Tap leads run up and down the front of three transformer coils, under oil. They need level supports at three heights, which also tie together the upright posts that carry the leads onward. Three a transformer, 360 a year.

Take x along the tank from the middle coil's axis. The posts are 40 mm thick and centred on x = -1270, -1025, -350 and 350 mm. Glass-fibre M10 x 100 bolts come through 80 mm of clamp and post and must find their hold behind it; the highest support gets no bolt at the last post. Coils stand at x = -700, 0 and 700 mm. At each, seven leads, 11.6 mm thick and 22 mm apart, start 200 mm to the left of the coil's axis and are lashed with cord.

From the posts' backs to the coils there is 21.8 mm. Neighbouring leads differ by 505 V. Everything is oven-dried, then lives in hot oil.

Bare metal this close to leads and coils is out, and the piece must hold threads. G10 glass-epoxy insulates, takes an M10 thread and keeps its size in the drying oven.

The bolts have 100 - 80 = 20 mm left behind the posts. A 20 mm thick strip uses all of it as thread, and still clears the coils by 1.8 mm. It is 30 mm high and 1960 mm long, from the outer side of the first post to just past the last lead.

Four M10 threads match the posts. The highest rail leaves one empty, so a single pattern serves all three heights.

Each coil has a row of eight 7 mm holes at 22 mm pitch, set midway between the leads. Every lead then has a hole at each side for its cord, and 15 mm of material stays between holes.

It is a plain bar, so it is sawn from strip, drilled and tapped.

The model, in FreeCAD:

```python
"""Long rail."""

import FreeCAD as App
import Part
from FreeCAD import Vector

LIMB_PITCH = 700
LIMB_X = (-LIMB_PITCH, 0, LIMB_PITCH)
TIE_X = (-1025, -350, 350, 1025)
CLEAT_X = TIE_X[:3]
CLEAT_T = 40
ROW_PITCH = 22
LEG_X = -200
BAY_POST_X = -1270
RAIL_END = 670
RAIL_H = 30
RAIL_T = 20
TAPS = 7
TIE_HOLE = 7

end = RAIL_END
holes = [(x + LEG_X + (k - 0.5) * ROW_PITCH, 0, TIE_HOLE) for x in LIMB_X for k in range(TAPS + 1)]
holes += [(x, 0, 10) for x in (BAY_POST_X, *CLEAT_X)]

start = BAY_POST_X - CLEAT_T / 2

rail = Part.makeBox(end - start, RAIL_H, RAIL_T, Vector(start, -RAIL_H / 2, 0))
result = rail.cut([Part.makeCylinder(d / 2, RAIL_T + 2, Vector(x, y, -1)) for x, y, d in holes])
Part.show(result)
```
